We need the piece that carries a track beam on the side of a tracked mower's hull, three to a side, 1,800 a year.

Measure outward from the hull wall and upward from the ground. The wall is flat, upright steel, 4 mm thick. The beam's inner face is parallel to it, 45 mm out, and flat from 70 to 170 mm up. A 4 mm shelf joins wall and beam with its underside at 166 mm; it can be notched at the wall to suit you.

Above 250 mm the rubber track's edge runs 26 mm from the wall and can wander 6 mm toward it.

Worst load: the 373 kg machine drops on one side and a single rib takes twice half its weight, 3.7 kN upward at the beam. Mud, stones and hosing are normal.

The load sits 45 mm out, so the wall has to take 167 N m. If I welded only a 40 mm high bracket there, its ends would push and pull the thin wall with over 4 kN. So the rib is an L: a foot from 126 to 166 mm that fills the gap to the beam under the shelf, and a stem that runs up the wall to 285 mm. Over that 159 mm the pair of forces drops to about 1 kN.

From 250 mm up, the stem is 14 mm deep. That leaves 12 mm to the track's edge, and 6 mm when the track wanders.

Beside the stem, which is 30 mm deep at the shelf, the foot carries 3.7 kN x 15 mm on 6 x 40 mm. That gives 35 MPa, which S235 carries easily.

The stem is bent hardest just above the foot, and 14 mm would be too little there: 1.05 kN x 119 mm on 6 x 14 mm gives about 640 MPa, and still about 240 MPa if a 100 mm wide strip of the wall helps, where S235 yields at 235 MPa. So the stem is 30 mm deep at the shelf and tapers to 14 mm at 250 mm, where the track's edge begins. The stem alone then sees about 140 MPa at the shelf and 190 MPa at 250 mm. I ask the shelf's designer for a notch 30.3 mm deep at each rib, which leaves 14.7 mm of shelf along the beam.
 A flat 6 mm laser-cut plate needs no bending, and is welded in and coated with the hull.

CAD program (build123d, mm):

```python
"""Rib."""

import math
from build123d import *

HULL_Y = 275
TRACK_Y = 376
BEAM_W = 112
BEAM_IN = TRACK_Y - BEAM_W / 2
RIB_T = 6
RIB_DEPTH = 14
RIB_ROOT = 30  # the stem's depth at the shelf, where it is bent hardest
RIB_TAPER_TOP = 250  # the track's edge begins here
RIB_LOW = 126
RIB_TOP = 285
SHELF_Z = 166


def corner_edges(points, closed):
    """Lines through (x, y) points, with an arc wherever a point has a radius as its third number."""
    spots, runs = [Vector(p[0], p[1]) for p in points], []
    for k, point in enumerate(points):
        if len(point) < 3 or not point[2]:
            runs.append([spots[k]])
            continue
        back, on = (spots[k - 1] - spots[k]).normalized(), (spots[(k + 1) % len(spots)] - spots[k]).normalized()
        half = math.radians(back.get_angle(on)) / 2
        reach, rise = point[2] / math.tan(half), point[2] / math.sin(half) - point[2]
        runs.append([spots[k] + back * reach, spots[k] + (back + on).normalized() * rise, spots[k] + on * reach])
    edges = []
    for k, run in enumerate(runs):
        if len(run) == 3:
            edges.append(Edge.make_three_point_arc(*run))
        following = runs[(k + 1) % len(runs)][0]
        if (closed or k + 1 < len(runs)) and (following - run[-1]).length > 1e-6:
            edges.append(Edge.make_line(run[-1], following))
    return edges


def upward(face):
    return face if face.normal_at().Z > 0 else -face


def outline(points):
    return upward(Face(Wire(corner_edges(points, True))))


reach = BEAM_IN - HULL_Y
with BuildPart() as rib:
    with BuildSketch(Plane.YZ):
        add(outline([(0, RIB_LOW), (reach, RIB_LOW), (reach, SHELF_Z), (RIB_ROOT, SHELF_Z), (RIB_DEPTH, RIB_TAPER_TOP),
                     (RIB_DEPTH, RIB_TOP - 20, 10), (8, RIB_TOP, 3), (0, RIB_TOP)]))
    extrude(amount=RIB_T / 2, both=True)

result = rib.part
```
